- Supports the front edge of the lid on a drone's electronics box, from outside the box.
- Stands on the frame plate; the lid's underside is 73 mm above it.
- M3 x 6 screws come through the plate from below and through the lid from above, each through 2 mm.
- The box's front wall is 4 mm from the post's axis; a bulge on that wall ends 5.5 mm to one side of it.
- Load: under 20 N, from the lid and what stands on it, in a hard landing.
- Exposed to rain.
- 60 a year.

The wall 4 mm away limits the radius, and the M3 thread sets the least diameter. At 5 mm there is 1 mm of metal round the thread and 1.5 mm of air to the wall.

Nothing else needs more. A 5 mm aluminium rod 73 mm long buckles only at several kilonewtons, so 20 N doesn't count.

So the post is plain 6061 bar, faced to length and tapped at both ends. The screws reach in 4 mm; I tap 5.5 mm and drill 6.5 mm, so they clamp before they bottom. Both rims are broken by 0.3 mm to seat flat. A waist would save a fraction of a gram and add a turning step, so I leave it out. The post is anodised against the weather.

The model, in build123d:

```python
"""Front lid post."""

import math
from build123d import *

M3 = 3
M3_CORE = 2.5
DRILL_POINT = 118
BREAK = 0.3
TAP_DEPTH, TAP_DRILL_DEPTH = 5.5, 6.5
BOX_H = 73
LID_POST_D = 5
UP = (Align.CENTER, Align.CENTER, Align.MIN)


def half_section(points):
    """The section of a turned piece, from (radius, z)."""
    with BuildSketch(Plane.XZ) as sketch:
        Polygon(*points, align=None)
    return sketch.sketch


def blind_hole(d, depth, core, drill_depth):
    """A tapped or reamed hole from z = 0 downward, with the drilled hole under it."""
    point = core / 2 / math.tan(math.radians(DRILL_POINT / 2))
    with BuildPart() as hole:
        revolve(half_section([(0, 0), (0, -drill_depth - point), (core / 2, -drill_depth), (core / 2, -depth), (d / 2, -depth), (d / 2, 0)]), Axis.Z)
    return hole.part


def tapped_ends(length, depth=TAP_DEPTH, drill_depth=TAP_DRILL_DEPTH):
    """The two blind M3 holes of a post that stands on z = 0."""
    return [place * blind_hole(M3, depth, M3_CORE, drill_depth) for place in (Pos(0, 0, length), Rot(180, 0, 0))]


with BuildPart() as post:
    Cylinder(LID_POST_D / 2, BOX_H, align=UP)
    chamfer(post.edges().filter_by(GeomType.CIRCLE), BREAK)
    add(tapped_ends(BOX_H), mode=Mode.SUBTRACT)

result = post.part
```
